A plate is wanted to carry a servo motor above a ball screw, with the belt drive behind it. Take the screw axis and the front face, which lies on a block, as datums.

- Block: 40 mm wide, four tapped M4 holes on a 32 mm circle, at top, bottom and sides.
- Lock nut: turns in the plate, 18.5 mm over its corners.
- Screw pulley: hub 22 mm across, begins 8.5 mm back.
- Motor: on the front face, axis 54 mm up; pilot 30 x 3 mm; four 3.4 mm holes on a 45 mm circle, set square, for M3 screws with 9 mm washers. It must move at least 2 mm up and down to tension the belt and stay parallel as it does.
- Belt cover: rim 54 x 108 mm, from 25 mm below the axis; four M3 screws, 5.5 mm in from the edges.

The motor weighs 0.62 kg and the belt pulls about 50 N. 800 a year.

The pulley hub leaves 8.5 mm, so the plate is 8 mm thick. It is milled from 6061-T6, with every feature cut from the belt side in one clamping, so screw hole and motor slots keep their distance.

The outline follows the cover's rim. A 20 mm hole clears the lock nut's corners by 0.8 mm. The four M4 heads are sunk 4.5 mm, out of the belt's way, and 3.5 mm of metal stays under them.

For the belt, the motor's pilot sits in an upright slot 30.1 mm wide. With 0.1 mm of side play it guides the motor straight up and down by 2.5 mm each way. The four screw slots are 4.5 mm wide and 9.5 mm long; the large washers bridge them. That width also lets a stout cutter through.

The cover's M3 holes are tapped right through the plate.

The part in CadQuery (millimetres):

```python
"""Motor plate. The belt side is at z = 0."""

from math import sqrt
import cadquery as cq

CENTRES = 54
CLEARANCE = {3: 3.4, 4: 4.5, 5: 5.5, 6: 6.6}
COUNTERBORE = {4: 8, 5: 9.5, 6: 11}
PLATE_WIDTH, PLATE_HEIGHT, PLATE_THICK, PLATE_R, PLATE_BELOW = 54, 108, 8, 2, 25
PLATE_MIDDLE = PLATE_HEIGHT / 2 - PLATE_BELOW
PLATE_HOLE = 20
PLATE_CIRCLE = 32
PLATE_SCREW = 4
PLATE_SINK = 4.5
TAKE_UP, TAKE_UP_WIDTH = 2.5, 4.5
PILOT_SLOT = 30.1
COVER_INSET = 5.5
COVER_SCREW = 3
MOTOR_SQUARE = 45 / sqrt(2)


def square(side):
    return [(x * side / 2, y * side / 2) for x, y in ((1, 1), (-1, 1), (-1, -1), (1, -1))]


PLATE_HOLES = [(x * PLATE_CIRCLE / 2, y * PLATE_CIRCLE / 2) for x, y in ((1, 0), (0, 1), (-1, 0), (0, -1))]
MOTOR_HOLES = [(x, CENTRES + y) for x, y in square(MOTOR_SQUARE)]
COVER_HOLES = [(x * (PLATE_WIDTH / 2 - COVER_INSET), PLATE_MIDDLE + y * (PLATE_HEIGHT / 2 - COVER_INSET)) for x, y in square(2)]


def plate_outline():
    return (
        cq.Workplane("XY")
        .center(0, PLATE_MIDDLE)
        .rect(PLATE_WIDTH, PLATE_HEIGHT)
        .extrude(-PLATE_THICK)
        .edges("|Z")
        .fillet(PLATE_R)
    )


plate = (
    plate_outline()
    .faces(">Z")
    .workplane(origin=(0, 0, 0))
    .pushPoints([(0, 0)])
    .hole(PLATE_HOLE)
    .pushPoints([(0, CENTRES)])
    .slot2D(2 * TAKE_UP + PILOT_SLOT, PILOT_SLOT, 90)
    .cutThruAll()
    .pushPoints(MOTOR_HOLES)
    .slot2D(2 * TAKE_UP + TAKE_UP_WIDTH, TAKE_UP_WIDTH, 90)
    .cutThruAll()
    .pushPoints(COVER_HOLES)
    .hole(COVER_SCREW)
    .pushPoints(PLATE_HOLES)
    .cboreHole(CLEARANCE[PLATE_SCREW], COUNTERBORE[PLATE_SCREW], PLATE_SINK)
)

result = plate
```
